Two levers in a model must be spread apart at their tops and let back again, over and over, by a motor that turns only one way. Design the piece on its shaft that does this. The shaft's axis is the datum.
1. The levers pivot 50 mm below the axis and 30 mm to either side. Their flat, ground steel faces are 8 mm wide and stand 14 mm from the axis at rest.
2. Both must turn by at least 5°, at the same time. Solid stops meet them at 8°.
3. Each lever pushes back with 22 N at rest and 37 N when spread, plus up to 16 N from its work.
4. The motor gives 1 N m at 12 rpm. Its 6 mm shaft has a flat, 0.5 mm deep.
5. Side plates leave 8.8 mm along the shaft.
6. Little grease, indoors; 20 a year.

An oval with two equal noses spreads both levers at once, twice a turn. Its waist is 14 mm from the axis, where the levers rest, and its noses 19 mm. Those 5 mm, at 50 mm above the pivots, turn each lever by 5.9° and stay short of the stops.

Torque decides the shape between. Noses of 11 mm radius run tangentially into flanks of about 23 mm, so the contact is never more than 6 mm off the axis. There each lever pushes with some 45 N. With friction of 0.15 that takes 2 x 45 x (6 + 0.15 x 16.3) = 760 N mm, or 0.76 of the motor's 1 N m.

Brass runs on ground steel with little grease. At 7 mm thick it leaves 0.9 mm to each side plate. Outline and bore are milled in one set-up, so both noses lift alike. The M4 set screw enters through a waist, where the load is lowest, and 1.5 mm of running face remains on either side of its hole.

The part in CadQuery (millimetres):

```python
"""Cam. An oval of four tangent arcs, with its noses along y."""

import math
import cadquery as cq

WORM_SHAFT_D = 6
CAM_T = 7
CAM_MAJOR = 19
CAM_MINOR = 14
CAM_NOSE_R = 11
CAM_SCREW_D = 4

nose, waist = CAM_MAJOR - CAM_NOSE_R, CAM_MINOR - CAM_NOSE_R
flank = (nose ** 2 - waist ** 2) / (2 * waist)
reach = CAM_NOSE_R / math.hypot(flank, nose)
x, y = flank * reach, nose + nose * reach

cam = (
    cq.Workplane("XY")
    .moveTo(x, -y)
    .threePointArc((CAM_MINOR, 0), (x, y))
    .threePointArc((0, CAM_MAJOR), (-x, y))
    .threePointArc((-CAM_MINOR, 0), (-x, -y))
    .threePointArc((0, -CAM_MAJOR), (x, -y))
    .close()
    .circle(WORM_SHAFT_D / 2)
    .extrude(CAM_T)
)

screw_hole = (
    cq.Workplane("YZ", origin=(CAM_MINOR, 0, CAM_T / 2))
    .circle(CAM_SCREW_D / 2)
    .extrude(-(CAM_MINOR - 1))
)

result = cam.cut(screw_hole)
```
